The left shin of a toy robot is a hollow shell in two halves that meet on a plane leaning outward by 4°; this is the outer half, 60,000 a year. From the knee's axis as datum, the ankle's lies 57 mm lower and 4 mm further out. At the knee the shin sits between two thigh cheeks 19.4 mm apart, each with a journal 7.4 mm thick and 2.2 mm long, and a 2 mm pin fixed across them 6.5 mm behind the axis must stop the swing at ±10.5°. Two steel links 1.2 mm thick keep the foot level. The first comes down from the hip, 4.3 mm inward of the knee's middle, to a pin of 2 × 16 mm that the shin's halves hold between them, 10 mm in front of the knee's axis. The second runs inside the shin from the stop pin to the foot, 4 mm outward of the knee's middle, and must be kept in that plane. The foot motor's two 1.1 mm wires pass through the knee as well.

At the ankle the shin straddles a foot tongue 25 mm wide, with 7.6 mm bores in its 1.8 mm walls; the foot's collar, 4.5 mm under that axis, stops the swing at about ±4.5°. The inner half brings a 5.6 mm post through the tongue, and a 3 mm post that carries a spring, 16.6 mm behind and 28 mm below the knee. A child may push the ankle sideways with 30 N.

A sideways push of 30 N at the ankle makes 30 × 57 = 1.7 N m at the knee. The shin's two side walls there take it as a couple about 17 mm apart, so each bore sees some 100 N. On 7.4 mm journals in 1.8 mm walls that is about 8 MPa, which moulded ABS bears.

The bore is 7.6 mm wide, and its centre is set 0.1 mm high, so the journal that rests at its bottom lies on the true axis. An arc-shaped slot of 2.3 mm beside it ends the knee's swing on the pin. A boss in front of the bore holds the outer end of the first link's pin, and a post 16 mm below the knee stands 0.2 mm beside the second link.

At the ankle a round cheek covers the foot's side. Inside it a 7.4 mm journal runs in the foot's wall and holds the socket for the inner half's post, with a screw from outside. A second screw closes the calf, and a small socket steadies the tip of the spring's post.

The hem ends 3 mm below the ankle's axis, so its front and back edges land on the collar at each end of the swing. Three slanted vents are sunk in the calf for looks.

The part in build123d (millimetres):

```python
"""Left shin outer."""

import math
from functools import cache
from build123d import *

WALL = 1.8
LEG_PLAY = 0.2  # at hip, knee and ankle, whose bores stand half of it high: weight and spring hold the journals down in them
BOSS_D, PILOT_D, CLEAR_D, WELL_D, TUBE_D, SPIGOT = 4.6, 1.7, 2.4, 4.7, 7.2, 1  # for 2.2 mm thread-forming screws
PILOT_DEPTH, CORE_DRAFT = 12, 0.55  # the deepest pilot hole, and the draft of small core pins
PIN_D, PIN_HOLE = 2, 2.2  # steel pins of the links
SHIN = 57
THIGH = 54
SPLAY = 0.07
HIP_SWING, SHIN_SHARE = 15, 0.3  # the shin swings this share of the thigh's angle
ANKLE_TONGUE, ANKLE_R, ANKLE_RIM, ANKLE_CREST, ANKLE_FACE = 12.5, 12, 18.6, 21, 24.5
POST_D, JOURNAL_D = 5.6, 7.4  # the post through a knee or ankle, and the journal at each end of it
SHIN_ROWS = [(-65, 20, -19, 21, 4, 0), (-52, 20, -19.5, 22.5, 4.5, 0.3), (-42, 19, -19, 25, 5, 2.4), (-31, 17, -18.5, 24.5, 4.5, 3.8), (-20, 16.5, -19.3, 21, 4, 2.4), (-4.5, 16.8, -20.5, 16, 4, 0)]
SHIN_HEM = (-60, -59.7)  # front and back; it lands on the foot's collar at each end of the ankle's swing
SHIN_ARCH, SHIN_SCREW, SHIN_VENTS = -46, (11, -21), (-27, -32, -37)
KNEE_TONGUE = 9.5
KNEE_BARREL = (-1.6, 13.4)
KNEE_R = 9.6
KNEE_SHIFT, ANKLE_SHIFT = SPLAY * THIGH, SPLAY * SHIN
SHIN_PIN = -10
THIGH_PIN = 6.5
FOOT_PIN = -15
LINK_PIN_L = 16
PIN_END_PLAY = 0.3
LINK_T = 1.21
EYE_ROOM = (3.5, 8)  # the recess in the knee's barrel round the thigh link's lower eye: radius, and the lean of its mouth
THIGH_LINK_X = -0.5
GUIDE_Z = -16
KNEE_STOP = (1 - SHIN_SHARE) * HIP_SWING + 0.2  # where the knee pin meets the ends of its slots
SPRING_Y = 16.6
SPRING_POST = -28
SPRING_POST_D = 3
SPRING_D = 4.5


def sin(degrees):
    return math.sin(math.radians(degrees))


def cos(degrees):
    return math.cos(math.radians(degrees))


def tan(degrees):
    return math.tan(math.radians(degrees))


def spot(axis, at, h):
    """The point at height h along an axis; at is (y, z) for X, (x, z) for Y and (x, y) for Z."""
    return Vector({"X": (h, at[0], at[1]), "Y": (at[0], h, at[1]), "Z": (at[0], at[1], h)}[axis])


def rect(u0, u1, v0, v1, r=0):
    return [(u0, v0, r), (u1, v0, r), (u1, v1, r), (u0, v1, r)]


def inset(corners, by):
    """An outline (u, v, corner radius) with each side moved inward; by is one distance, or one for each side."""
    n = len(corners)
    by = by if isinstance(by, list) else [by] * n
    pts = [complex(*c[:2]) for c in corners]
    hand = math.copysign(1, sum((a.conjugate() * b).imag for a, b in zip(pts, pts[1:] + pts[:1])))
    ways = [(b - a) / abs(b - a) for a, b in zip(pts, pts[1:] + pts[:1])]
    moved = []
    for k, corner in enumerate(corners):
        before, after = ways[k - 1], ways[k]
        a, b, turn = pts[k] + 1j * hand * before * by[k - 1], pts[k] + 1j * hand * after * by[k], (before.conjugate() * after).imag
        p = a + before * ((b - a).conjugate() * after).imag / turn
        radius = corner[2] if len(corner) > 2 else 0
        moved.append((p.real, p.imag, radius and max(radius - math.copysign(1, turn * hand) * (by[k - 1] + by[k]) / 2, 0.4)))
    return moved


def outline(corners, place):
    """A closed wire of lines and arcs; place turns (u, v) into a point. Radii shrink where they would not fit."""
    n, pts = len(corners), [place(*c[:2]) for c in corners]
    half = [math.radians((pts[k] - pts[k - 1]).get_angle(pts[(k + 1) % n] - pts[k])) / 2 for k in range(n)]
    wish = [(c[2] if len(c) > 2 else 0) * math.tan(h) for c, h in zip(corners, half)]
    fits = [min(1, 0.96 * (pts[(k + 1) % n] - pts[k]).length / max(wish[k] + wish[(k + 1) % n], 1e-9)) for k in range(n)]
    bends = []
    for k, p in enumerate(pts):
        back, on, reach = (pts[k - 1] - p).normalized(), (pts[(k + 1) % n] - p).normalized(), wish[k] * min(fits[k - 1], fits[k])
        bends.append((p + back * reach, p + (back + on).normalized() * reach * math.tan(half[k] / 2), p + on * reach) if reach else (p, None, p))
    edges = []
    for (a, middle, b), following in zip(bends, bends[1:] + bends[:1]):
        if middle is not None:
            edges.append(Edge.make_three_point_arc(a, middle, b))
        edges.append(Edge.make_line(b, following[0]))
    return Wire(edges)


def stack(axis, levels, ruled=True):
    """A loft through (height, corners) along an axis."""
    return Solid.make_loft([outline(corners, lambda u, v, h=h: spot(axis, (u, v), h)) for h, corners in levels], ruled)


def slab(corners, axis, a, b, draft=1.0):
    """An outline drawn from a to b along an axis, narrowing by its draft."""
    return stack(axis, [(a, corners), (b, inset(corners, abs(b - a) * tan(draft)))])


def turned(profile, axis, at=(0, 0)):
    """A profile of (radius, height) revolved about an axis through at."""
    face = Face(Wire.make_polygon([spot(axis, (at[0], at[1] + r), h) for r, h in profile]))
    return Solid.revolve(face, 360, Axis(spot(axis, at, 0), spot(axis, (0, 0), 1)))


def rod(d, axis, at, a, b, draft=0.0, bore=0):
    """A pin of diameter d at a, narrowing by its draft toward b."""
    return turned([(bore / 2, a), (d / 2, a), (d / 2 - abs(b - a) * tan(draft), b), (bore / 2, b)], axis, at)


def arc_slot(axis, at, radius, width, start, sweep, a, b):
    """A round-ended slot along an arc; angles count from the first coordinate of at toward the second."""
    on = lambda r, angle, along=0: spot(axis, (at[0] + r * cos(angle) - along * sin(angle), at[1] + r * sin(angle) + along * cos(angle)), a)
    end, middle, out, within = start + sweep, start + sweep / 2, radius + width / 2, radius - width / 2
    arcs = [(on(out, start), on(out, middle), on(out, end)), (on(out, end), on(radius, end, width / 2), on(within, end)),
            (on(within, end), on(within, middle), on(within, start)), (on(within, start), on(radius, start, -width / 2), on(out, start))]
    return Solid.extrude(Face(Wire([Edge.make_three_point_arc(*arc) for arc in arcs])), spot(axis, (0, 0), b - a))


def between(rows, t):
    """The row at t, on curves through the given rows that never overshoot them."""
    k = max(0, min(len(rows) - 2, sum(row[0] <= t for row in rows) - 1))
    step = rows[k + 1][0] - rows[k][0]
    s = (t - rows[k][0]) / step

    def slope(j, i):
        p, q = ((rows[m + 1][i] - rows[m][i]) / (rows[m + 1][0] - rows[m][0]) for m in (max(j - 1, 0), min(j, len(rows) - 2)))
        return 2 * p * q / (p + q) if p * q > 0 else 0

    return [(1 + 2 * s) * (1 - s) ** 2 * rows[k][i] + s * (1 - s) ** 2 * step * slope(k, i) + s * s * (3 - 2 * s) * rows[k + 1][i] + s * s * (s - 1) * step * slope(k + 1, i)
            for i in range(1, len(rows[0]))]


def half_body(rows, section, place, wall, past, count=0, lean=(0.03, 0.03)):
    """One half of a link, lofted through rows (t, sizes). section gives a row's corners (u from the seam, v across), place turns (t, u, v) into a point.
    With wall it is the body that far under the skin, reaching past the seam. count: the number of sections of a smooth loft, or 0 for facets. lean: draft of both ends."""
    first, last = rows[0][0] + wall, rows[-1][0] - wall
    stations = [first + (last - first) * k / (count - 1) for k in range(count)] or [first, *(row[0] for row in rows[1:-1]), last]

    def corners_at(t):
        if count:
            return section(*between(rows, t))
        a, b = next(((a, b) for a, b in zip(rows, rows[1:]) if t <= b[0]), rows[-2:])
        return section(*(p + (q - p) * (t - a[0]) / (b[0] - a[0]) for p, q in zip(a[1:], b[1:])))

    wires = []
    for t in stations:
        corners, low, high, walls = corners_at(t), corners_at(t - 0.2), corners_at(t + 0.2), []
        for k in range(len(corners) - 1):
            way = complex(*corners[k + 1][:2]) - complex(*corners[k][:2])
            drift = sum(complex(*high[j][:2]) - complex(*low[j][:2]) for j in (k, k + 1)) / 0.8
            walls.append(wall * math.hypot(1, (way.conjugate() * drift).imag / abs(way)))
        corners = inset(corners, [*walls, -past])
        share = (t - first) / (last - first)
        tilt = lean[0] * (1 - share) - lean[1] * share
        wires.append(outline(corners, lambda u, v: Vector(place(t + tilt * u, u, v))))
    return Solid.make_loft(wires, not count)


def past_seam(wall):
    """How far a body under the skin runs on past the seam, where it is cut off at last."""
    return 1 + 2 * abs(wall)


def beyond(axis, side, at=0, splay=0):
    """All that lies on the other side of a seam."""
    seam = Plane(spot(axis, (0, 0), at), z_dir=spot(axis, (0, splay), 1) * -side)
    return Solid.make_box(600, 600, 150, seam.shift_origin(seam.from_local_coords((-300, -300))))


def one(shape):
    """The main solid of a result, without offcuts."""
    return max((solid for item in (shape if isinstance(shape, list) else [shape]) for solid in item.solids()), key=lambda solid: len(solid.faces()))


def within(body, *features):
    """Bosses and ribs, trimmed to a body under the skin."""
    return [one(feature & body) for feature in features]


def pilot(axis, at, mouth, way, depth=PILOT_DEPTH):
    """The hole that a screw cuts into; the screw advances along way."""
    return rod(PILOT_D + 0.06, axis, at, mouth, mouth + way * depth, CORE_DRAFT)


def boss(axis, at, meet, way, length=30):
    return one(rod(BOSS_D, axis, at, meet, meet + way * length, -0.6).cut(pilot(axis, at, meet, way)))


def tube(axis, at, meet, way, length=50, wall_at=None):
    """The tube that a screw's head bears in; its mouth locates the boss, and is open on the side where a wall is near."""
    mouth, root = meet + way * SPIGOT, meet - way * length
    solid = turned([(0, meet), (BOSS_D / 2 + 0.1, meet), (BOSS_D / 2 + 0.2, mouth), (TUBE_D / 2, mouth), (TUBE_D / 2 + length * tan(0.6), root), (0, root)], axis, at)
    return one(solid.cut(rod(14, axis, (at[0] + 4.6 * wall_at[0], at[1] + 4.6 * wall_at[1]), meet, mouth + way))) if wall_at else solid


def well(axis, at, meet, way, length=60):
    """The room for the screw and its driver in that tube."""
    seat, out = meet - way * WALL, meet - way * length
    return turned([(0, meet + way * 0.1), (CLEAR_D / 2, meet + way * 0.1), (CLEAR_D / 2, seat), (WELL_D / 2, seat), (WELL_D / 2 + length * tan(0.6), out), (0, out)], axis, at)


def cheek(side, at, r, rim, crest, face, dish):
    """The round cup at the side of a knee, ankle or elbow, with a dished middle: the solid and its room."""
    solid = [(0, rim), (r - (crest - rim) * tan(1.5), rim), (r, crest), (r - 0.4, face - 0.7), (r - 1.2, face), (dish, face), (dish - 0.6, face - 0.8), (0, face - 0.8)]
    room = [(0, rim - 3), (r - 1.5, rim - 3), (r - 1.9, face - 2.3), (0, face - 2.3)]
    return [turned([(radius, side * h) for radius, h in profile], "X", at) for profile in (solid, room)]


def pivot_post(side, at, d, tongue, face, gap=0.2):
    """A post that passes through a tongue into the other cheek and takes its screw: the solid, the pilot hole, and the core hole from outside."""
    tip, shoulder = -tongue - 0.2 - SPIGOT, tongue + gap
    solid = [(0, tip), (d / 2 - 0.55, tip), (d / 2 - 0.25, tip + 0.5), (d / 2, shoulder), (d / 2 + 1.4, shoulder), (d / 2 + 1.5, face - 1.5), (0, face - 1.5)]
    return (turned([(r, side * h) for r, h in solid], "X", at), pilot("X", at, side * tip, side, 7.5),
            turned([(0, side * (tip + 9)), (0.9, side * (tip + 9)), (1.1, side * (shoulder + 1.5)), (2.2, side * (shoulder + 1.5)), (2.3, side * face), (0, side * face)], "X", at))


def leg_pivot(side, at, tongue, face):
    """The post (inner half) or socket (outer half) of a knee or ankle, with the journal that runs in the tongue's wall: the solid, and its holes."""
    r, end, shoulder = JOURNAL_D / 2, tongue - WALL - 0.2, tongue + 0.2
    journal = turned([(radius, side * h) for radius, h in ((0, end), (r - 0.25, end), (r, end + 0.35), (r, shoulder), (r + 0.55, shoulder), (r + 0.75, face - 1.5), (0, face - 1.5))], "X", at)
    if side > 0:
        return journal, rod(POST_D - 0.35, "X", at, shoulder + SPIGOT, end - 0.1, -0.7), well("X", at, shoulder + SPIGOT, -side, 20)
    post, *holes = pivot_post(side, at, POST_D, tongue, face)
    return one(post.fuse(journal)), *holes


def pin_hole(at, mouth, floor):
    """A blind hole along X for a steel pin, with a lead-in."""
    way, r = math.copysign(1, mouth - floor), PIN_D / 2 + 0.01
    wide = r + abs(mouth - floor) * tan(CORE_DRAFT)
    return turned([(0, floor), (r, floor), (wide, mouth - 0.4 * way), (wide + 0.3, mouth), (0, mouth)], "X", at)


def leg_section(w, front, back, c, calf=0):
    crown = 0.1 * (w - c)
    return [(0, front), (w - c, front + crown, 1.5), (w, front + crown + 1.3 * c, 3), (w + calf, back - crown - 1.3 * c, 4), (w + calf - c, back - crown, 4), (0, back)]


def leg_half(rows, side, wall):
    return half_body(rows, leg_section, lambda z, u, y: (side * u - SPLAY * z, y, z), wall, past_seam(wall), 12)


@cache
def shin_skin(side, wall=0.0):
    top = SHIN_ROWS[-1][0]
    plan = [(side * x, y) for x, y in ((-30, -21.5), (18, -20), (18, 16.5), (-30, 18))]
    shoulder = stack("Z", [(-70, inset(plan, 1.4 * wall - 60)), (top + 1, inset(plan, 1.4 * wall + 6.5))])
    cradle = rod(2 * (KNEE_R + 0.5 + wall), "X", (0, 0), side * (KNEE_TONGUE - 0.3 - wall), side * 25, -1.5)
    y, r = KNEE_BARREL
    barrel = turned([(0, -side * (past_seam(wall) + 1.3)), (r - wall + 0.1, -side * (past_seam(wall) + 1.3)), (r - wall - 0.2, side * (KNEE_TONGUE - 0.8 - wall / 2 - 0.6 * wall)),
                     (r - wall - 0.9, side * (KNEE_TONGUE - wall)), (0, side * (KNEE_TONGUE - wall))], "X", (y, 0))
    return one(one(one(leg_half(SHIN_ROWS, side, wall) & shoulder).cut(cradle)).fuse(barrel))


def shin_notches(side, out=25):
    """The open hem with its arch for the instep, and the barrel's opening for link and wires."""
    arch = rect(-32, -14, SHIN_HEM[0] - 4.3, SHIN_ARCH)
    hem = [(-35, -75), (35, -75), (35, SHIN_HEM[1]), (5, SHIN_HEM[1]), (-5, SHIN_HEM[0]), (-35, SHIN_HEM[0])]
    return [slab(hem, "X", ANKLE_SHIFT - side * 3, ANKLE_SHIFT + side * out),
            stack("X", [(ANKLE_SHIFT - side * 2.5, arch), (ANKLE_SHIFT + side * (ANKLE_TONGUE - 1.5), inset(arch, 0.3)), (ANKLE_SHIFT + side * (ANKLE_TONGUE + 0.6), inset(arch, 2))]),
            slab(rect(-16, 8, 3, 16), "X", -side * 2.5, side * 5.8)]


def ankle_cheek(side):
    return [s.translate((ANKLE_SHIFT, 0, 0)) for s in cheek(side, (0, -SHIN), ANKLE_R, ANKLE_RIM, ANKLE_CREST, ANKLE_FACE, 8)]


def spring_post(tip):
    r = SPRING_POST_D / 2
    return turned([(0, tip), (r - 0.45, tip), (r - 0.04, tip - 0.6), (r + (ANKLE_SHIFT + 30) * tan(0.6), -30), (0, -30)], "X", (SPRING_Y, SPRING_POST))


@cache
def make_shin(side):
    seam, link_x, at_ankle = -SPLAY * SHIN_SCREW[1], THIGH_LINK_X - KNEE_SHIFT, lambda solids: [s.translate((ANKLE_SHIFT, 0, 0)) for s in solids]
    with BuildPart() as shin:
        add(shin_skin(side))
        add([shin_skin(side, WALL), beyond("X", side, 0, SPLAY), *shin_notches(side)], mode=Mode.SUBTRACT)
        if side > 0:
            vents = [slab([(3, z, 0.5), (15, z - 6, 0.5), (15, z - 8.2, 0.5), (3, z - 2.2, 0.5)], "X", 15, 30, -1) for z in SHIN_VENTS]
            add([one(vent.cut(leg_half(SHIN_ROWS, side, 0.6))) for vent in vents], mode=Mode.SUBTRACT)
        cup, hollow = ankle_cheek(side)
        add(cup)
        add(hollow, mode=Mode.SUBTRACT)
        pivot, *holes = at_ankle(leg_pivot(side, (0, -SHIN), ANKLE_TONGUE, ANKLE_FACE))
        mouth = link_x + side * (LINK_T / 2 + 0.2)
        link_seat = rod(PIN_HOLE + 2.4, "X", (SHIN_PIN, 0), mouth, side * 12, -0.6)
        holes.append(pin_hole((SHIN_PIN, 0), mouth, side * (LINK_PIN_L / 2 + PIN_END_PLAY)))
        # A post that keeps the shin link in its plane, and the spring's post with its web, or its socket
        guide = rod(2.4, "X", (THIGH_PIN + (THIGH_PIN - FOOT_PIN) * GUIDE_Z / SHIN, GUIDE_Z), ANKLE_SHIFT + side * (LINK_T / 2 + 0.2), side * 30, -0.6)
        post, socket = (SPRING_Y, SPRING_POST), ANKLE_SHIFT + SPRING_D / 2 + 0.3
        if side > 0:
            anchor = [one(rod(SPRING_POST_D + 2.2, "X", post, socket, 30, -1).cut(rod(SPRING_POST_D + 0.2, "X", post, socket, 30, CORE_DRAFT)))]
        else:
            web = [(y + dy, z) for (y, z), way in ((post, 1), ((SHIN_SCREW[0] + 1, SHIN_SCREW[1] - 1.3), -1)) for dy in (-0.7 * way, 0.7 * way)]
            anchor = [spring_post(socket + 1.5), slab(web, "X", seam - SPIGOT - 0.3, -30, -0.6)]
        add([pivot, *within(shin_skin(side, WALL / 2), (tube if side > 0 else boss)("X", SHIN_SCREW, seam, -1), link_seat, guide)])
        add(within(shin_skin(side, WALL / 2), *anchor))
        slot, wall = PIN_HOLE + 0.1, (side * (KNEE_TONGUE - WALL - 1), side * (KNEE_TONGUE + 1))
        sweep = KNEE_STOP - math.degrees((slot - PIN_D) / 2 / THIGH_PIN)
        add([*holes, rod(JOURNAL_D + LEG_PLAY, "X", (0, LEG_PLAY / 2), *wall), arc_slot("X", (0, 0), THIGH_PIN, slot, -sweep, 2 * sweep, *wall)], mode=Mode.SUBTRACT)
        if side > 0:
            add(well("X", SHIN_SCREW, seam, -1), mode=Mode.SUBTRACT)
        else:
            r, lean = EYE_ROOM
            add(Pos(0, SHIN_PIN) * Rot(-lean, 0, 0) * slab(rect(-r, r, -r, 3 * r, r), "X", mouth, 1, -0.6), mode=Mode.SUBTRACT)
    return shin.part


result = make_shin(1)
```
